Standing on a trolley's base rail, each of two uprights reaches back under the feeder table to hold the plate on which it parks. Measured back from the side plate's front edge and up from the rail, it meets the side plate's M6 holes 15 and 138 mm back, 45 and 145 mm up; a 54 mm long foot bracket centred 153 mm back, with M5 holes 6 mm either side and 14 mm up; panels with M4 holes 104 mm back, at 33, 132, 192 and 533 mm up; a handle gusset with M6 holes 136 mm back, at 215, 360 and 505 mm up; two earth leads with M4 screws, one 138 mm back and 175 mm up, the other 55 mm back and 90 mm up; and the parking plate's M8 threads 210, 275 and 340 mm back, 575 mm up. That plate brings 700 N, centred 310 mm back, the gusset brings 96 N sideways at a tip 330 mm behind its screws, and 300 are needed a year.

The parking plate's load hangs well behind the foot, so the upright is a column with an arm, cut in one piece from 6 mm S235 by laser. A joint between the two would sit where the moment is large.

The arm is 35 mm deep at its tip and 170 mm at the column, because the moment grows that way. In the 153 mm wide column, 700 N x 233 mm = 163 N m gives about 9 MPa beside the screw holes, with the direct load.

Thickness comes from the other direction. The gusset twists the upright about the column's middle with 96 N x 390 mm = 37 N m, or about 20 MPa. Twist goes with the cube of thickness, so 3 mm plate would turn eight times as far. Six millimetres also gives the M4, M5 and M6 threads enough turns without nuts.

A 25 mm high toe at the foot backs the bracket over its full length. Threads go right through, so one part serves both sides. It is zinc plated.

CAD program (build123d, mm):

```python
"""Upright. y runs forward, with the side plate's front edge at y = 440.
Heights are typed in from the floor; the finished solid has the rail's top at z = 0."""

from build123d import *

SIDES = (-1, 1)
CLEAR = {3: 3.4, 4: 4.5, 5: 5.5, 6: 6.6, 8: 9}
CASTOR_H = 155
CHANNEL_T = 5
BASE_Z = CASTOR_H + CHANNEL_T
BAY = 315  # half the width between the side plates
RUNNER_H = 20
RUNNER_TOP = BASE_Z + RUNNER_H
UPRIGHT_T, UPRIGHT_Y = 6, (287, 440)
INNER = BAY - UPRIGHT_T
UPRIGHT_SCREWS = [(y, z) for y in (302, 425) for z in (225, 325)]
ANGLE = 25
ANGLE_L = 54
ANGLE_Y = UPRIGHT_Y[0]
ANGLE_GAUGE = 14
ANGLE_SIDE = 6
PANEL_Y = 320
PANEL_Z = (183, 342, 743)
PANEL_GAUGE = 16
PANEL_END = 30
HEAD_T = 20
HEAD_Z = 765
HEAD_SCREW_Y = (100, 165, 230)
UPRIGHT_ARM = [(UPRIGHT_Y[1], 690), (360, HEAD_Z + 5), (85, HEAD_Z + 5), (85, 735), (UPRIGHT_Y[0], 600)]  # it reaches under the table
FRAME_EARTH = (-INNER, 302, 355)
FOOT_EARTH = (-INNER, 385, 270)
STAY_SCREWS = [(304, z) for z in (395, 540, 685)]


def span(u, v, mode=Mode.ADD):
    """A rectangle between two pairs of limits."""
    with Locations((sum(u) / 2, sum(v) / 2)):
        Rectangle(abs(u[1] - u[0]), abs(v[1] - v[0]), mode=mode)


def panel_screws(low, high):
    return [(PANEL_Y + PANEL_GAUGE, z) for z in (low + PANEL_END, high - PANEL_END)]


PANEL_SCREWS = panel_screws(*PANEL_Z[:2]) + panel_screws(*PANEL_Z[1:])
ANGLE_SCREWS = [(ANGLE_Y + s * ANGLE_SIDE, RUNNER_TOP + ANGLE_GAUGE) for s in SIDES]
HEAD_SCREWS = [(y, HEAD_Z - HEAD_T / 2) for y in HEAD_SCREW_Y]

holes = {4: [*PANEL_SCREWS, FRAME_EARTH[1:], FOOT_EARTH[1:]], 5: ANGLE_SCREWS, 6: UPRIGHT_SCREWS + STAY_SCREWS, CLEAR[8]: HEAD_SCREWS}
with BuildPart() as p:
    with BuildSketch(Plane.YZ.shift_origin((0, 0, -RUNNER_TOP))) as s:
        Polygon(*[(y, RUNNER_TOP) for y in UPRIGHT_Y], *UPRIGHT_ARM, align=None)
        span((ANGLE_Y - ANGLE_L / 2, UPRIGHT_Y[0]), (RUNNER_TOP, RUNNER_TOP + ANGLE))
        fillet(s.vertices(), 4)
        for d, places in holes.items():
            with Locations(*places):
                Circle(d / 2, mode=Mode.SUBTRACT)
    extrude(amount=UPRIGHT_T / 2, both=True)

result = p.part
```
